- One of the two short sides of a pallet frame for car body parts.
- Datum: the rail's middle, x along it. End rails, 40 mm square, close the frame with their inner faces at x ±450. All rails are flush above and below.
- Two cross rails butt against its inner face at x 250 and -272. Plates under the joints, and under the frame's corners, use M8 T-slot nuts for 8 mm slots.
- Users may add a cross rail at x 400 or -400. Its fastener is tightened with a key from outside, at mid-height.
- The pallet stands on its corners, out to x ±340 from the ends. Each cross rail then brings up to 1.3 kN, if the load rocks on two of its four supports.
- Indoors. 200 rails a year.

The joints ask for 8 mm T-slots, and the neighbours for a 40 mm square. Standard slotted profile in 6063-T6 gives both, so the part is a length of bought stock with slots on all four faces. I saw it to 900 mm, the exact gap between the end rails.

Strength is no problem. The cross rails land at most 90 mm inside the corner supports, so bending is at most about 1.3 kN x 90 mm = 117 N m. On a section modulus near 5,100 mm³ that is 23 N/mm².

The only other work is two 7 mm holes, drilled right across at x ±400 and mid-height. A hex key passes through them to the fastener of an added cross rail. They cost little strength there, 50 mm from the ends and over the corner supports. The end faces stay plain, because plates below make the joints.

CAD program (CadQuery, mm):

```python
"""Side rail, drawn with its length along z and y up: the brief's x is z here."""

import cadquery as cq

CORE = 6.8
PALLET_L = 980
PROFILE = 40
SLOT, LIP = 8.2, 4.5  # slot 8 of a 40 mm profile
KEY_HOLE_X = 400
KEY_HOLE_D = 7
SIDES = (1, -1)


def windows(along, across, width, height, radius, length):
    """Openings with round corners along the rail."""
    return (
        cq.Workplane("XY", origin=(0, 0, -length / 2))
        .rarray(along, across, 2, 2)
        .rect(width, height)
        .extrude(length)
        .edges("|Z")
        .fillet(radius)
    )


def t_slot(size, lip, wide, shoulder, floor, deep, length):
    """T-slot in the +x face of the rail."""
    half = [(1, -SLOT / 2), (1, SLOT / 2), (-lip, SLOT / 2), (-lip, wide / 2), (-shoulder, wide / 2), (-deep, floor / 2)]
    points = half + [(u, -v) for u, v in half[:1:-1]]
    return (
        cq.Workplane("XY", origin=(size / 2, 0, -length / 2))
        .polyline(points)
        .close()
        .extrude(length)
    )


def profile_rail(length):
    rail = (
        cq.Workplane("XY")
        .box(PROFILE, PROFILE, length)
        .edges("|Z")
        .fillet(2)
        .faces(">Z")
        .workplane(origin=(0, 0, 0))
        .hole(CORE)
    )
    slot = t_slot(PROFILE, LIP, 20, 8, 11.6, 12.2, length)
    for angle in (0, 90, 180, 270):
        rail = rail.cut(slot.rotate((0, 0, 0), (0, 0, 1), angle))
    return rail.cut(windows(30, 30, 6.4, 6.4, 1, length))


rail = (
    profile_rail(PALLET_L - 2 * PROFILE)
    .copyWorkplane(cq.Workplane("YZ", origin=(PROFILE / 2, 0, 0)))
    .pushPoints([(0, s * KEY_HOLE_X) for s in SIDES])  # key holes for a further inner rail
    .hole(KEY_HOLE_D)
)

result = rail
```
